A thumb-operated slider locks a clear lid to a tube rack, one at each end; 200,000 a year. Datum: x outward from the lid pocket's wall, z up from its floor, y along the stroke.
- Pocket floor: 1.3 mm thick, with a slot from x 0.7 to 3.6, 30.5 mm long. The skirt outside the slot can spring.
- Slot's outer edge: two cams 0.3 mm high, 5 mm long, with 45° ends, centred 11 mm either side of mid-slot.
- Stops: ribs 0.7 mm proud of the wall, 11.5 mm between faces.
- Shelves under the floor, z -1.3, centred 10.5 mm either side of mid-slot.
- Rack deck: z -2.6 to -4.2, its edge at x 1.1 when locked and x -0.7 when unlocked; free below to z -6.8.
- Nothing beyond x 5.9.
- Holds 35 N upward on the lid; moves with at most 20 N; stays put at both ends. Worked at room temperature, stored at -196 °C.

The latch has to hook, spring and snap in as one piece, so it is moulded in PP, which bends repeatedly without cracking. It is symmetric, and one shape fits both ends of the rack.

A 6 x 2 mm tongue goes down through the slot. Its hook reaches about 1 mm under the deck, and 35 N there stresses the tongue to about 20 MPa. A 0.6 mm barb under the pocket's floor keeps the latch in the lid.

Two wings, 1.1 mm thick, carry pips that ride over the cams. The pips are 0.15 mm too wide for the slot, so they press on its edge at rest and take up side play. The 6 mm spine meets the stop ribs after 5.5 mm, which keeps thumb force off the wings. The wings' lower edge runs in the slot as a rail, 0.1 mm above the shelves, which catch it if it tilts.

The rounded thumb ridge ends at x 5.2, and the spine is cored from behind.

CAD program (build123d, mm):

```python
"""Latch."""

from math import radians, tan
from build123d import *

WALL, INSIDE_R = 1.3, 0.4
DRAFT = 1
GAP, PLAY = 0.25, 0.1  # room between rack and lid; behind a latch and over its barb
NEAR = 0.05
DECK_Z = 16.7
LIP_T = 1.6
POCKET_Z = 19.3
CAM_RAMP = 45
LATCH_L, LATCH_H, LATCH_R, RIM_H = 24.5, 11.2, 1.5, 0.8
WING, WING_R, FACE_X, RIDGE_X, RIDGE_R, RIDGE_FOOT_R = 1.1, 0.8, 2.8, 6.3, 2, 3
TONGUE_W, TONGUE_T, TONGUE_X = 6, 2, 3.35
HOOK_H, HOOK_LEAD, BARB, BARB_H, BARB_TIP = 1.6, 0.9, 0.6, 1, 0.4  # hook and snap barb
PIP_Y, PIP_FLAT, PIP_LEAD, PRELOAD = 11, 0.5, 0.7, 0.15  # the pips press on the slot's edge, also at rest
RAIL_H = WALL - PLAY  # the latch seats on the pocket's floor, and meets a shelf only as it tilts
CORING_W, CORING_X = 2.4, 3.4  # the spine is cored from behind
NECK_X, SHANK_X, SLOT_X = PLAY + BARB, TONGUE_X - TONGUE_T, TONGUE_X + GAP

back, half, pip_h = FACE_X - WING, TONGUE_W / 2, SLOT_X + PRELOAD - FACE_X
barb_z, hook_z = -WALL - PLAY, DECK_Z - LIP_T - GAP - POCKET_Z
with BuildPart() as pip:
    with BuildSketch(), Locations((FACE_X, 0)):
        Trapezoid(PIP_FLAT + 2 * pip_h / tan(radians(CAM_RAMP)), pip_h, CAM_RAMP, rotation=-90, align=(Align.CENTER, Align.MIN))
    extrude(amount=-RAIL_H)
    with BuildSketch(Plane.XZ), Locations((FACE_X + pip_h, -WALL)):  # lead-in, for snapping the latch into its slot
        RegularPolygon(PIP_LEAD, 4)
    extrude(amount=half, both=True, mode=Mode.SUBTRACT)
with BuildPart() as latch:
    with BuildSketch() as plan:  # thumb ridge, spine and two springy wings
        Polygon((back, -LATCH_L / 2), (FACE_X, -LATCH_L / 2), (FACE_X, -half), (RIDGE_X, 0), (FACE_X, half),
                (FACE_X, LATCH_L / 2), (back, LATCH_L / 2), align=None)
        fillet(plan.vertices().sort_by(Axis.X)[-1], RIDGE_R)
        fillet([v for v in plan.vertices() if abs(abs(v.Y) - half) < NEAR], RIDGE_FOOT_R)
        with Locations((PLAY, 0)):
            Rectangle(back, TONGUE_W, align=(Align.MIN, Align.CENTER))
        fillet([v for v in plan.vertices() if abs(v.X - back) < NEAR and abs(abs(v.Y) - half) < NEAR], WING_R)
    extrude(amount=LATCH_H)
    fillet([e for e in latch.edges().filter_by(Axis.X).group_by(Axis.Z)[-1] if abs(e.center().Y) > PIP_Y], LATCH_R)
    with BuildSketch(Plane.YZ.offset(back)), Locations((0, (LATCH_H + GAP) / 2)):  # a rim behind each end
        RectangleRounded(LATCH_L, LATCH_H - GAP, LATCH_R)
        Rectangle(LATCH_L - 2 * WING, LATCH_H, mode=Mode.SUBTRACT)
    extrude(amount=RIM_H, dir=(-1, 0, 0))
    with BuildSketch():  # the wings reach down into the slot as a rail, with a pip at each end
        add(plan.sketch)
        with Locations((NECK_X, 0)):
            Rectangle(TONGUE_X - NECK_X, LATCH_L, align=(Align.MIN, Align.CENTER), mode=Mode.INTERSECT)
    extrude(amount=-RAIL_H)
    with GridLocations(0, 2 * PIP_Y, 1, 2):
        add(pip.part)
    with BuildSketch(Plane.XZ):  # neck, snap barb, shank, and the hook that goes under the deck
        Polygon((TONGUE_X, 0), (NECK_X, 0), (NECK_X, barb_z), (PLAY, barb_z), (PLAY, barb_z - BARB_TIP), (NECK_X, barb_z - BARB_H),
                (SHANK_X, barb_z - BARB_H), (SHANK_X, hook_z), (PLAY, hook_z), (PLAY, hook_z - HOOK_H + HOOK_LEAD),
                (NECK_X, hook_z - HOOK_H), (TONGUE_X, hook_z - HOOK_H), align=None)
    extrude(amount=half, both=True)
    chamfer([e for e in latch.edges().filter_by(Axis.X) if abs(e.center().Z - hook_z) < NEAR], HOOK_H / 3)
    with BuildSketch(Plane.YZ), Locations((0, LATCH_H / 2)):
        RectangleRounded(CORING_W, LATCH_H - 2 * WING, INSIDE_R)
    extrude(amount=CORING_X, taper=DRAFT, mode=Mode.SUBTRACT)

result = latch.part
```
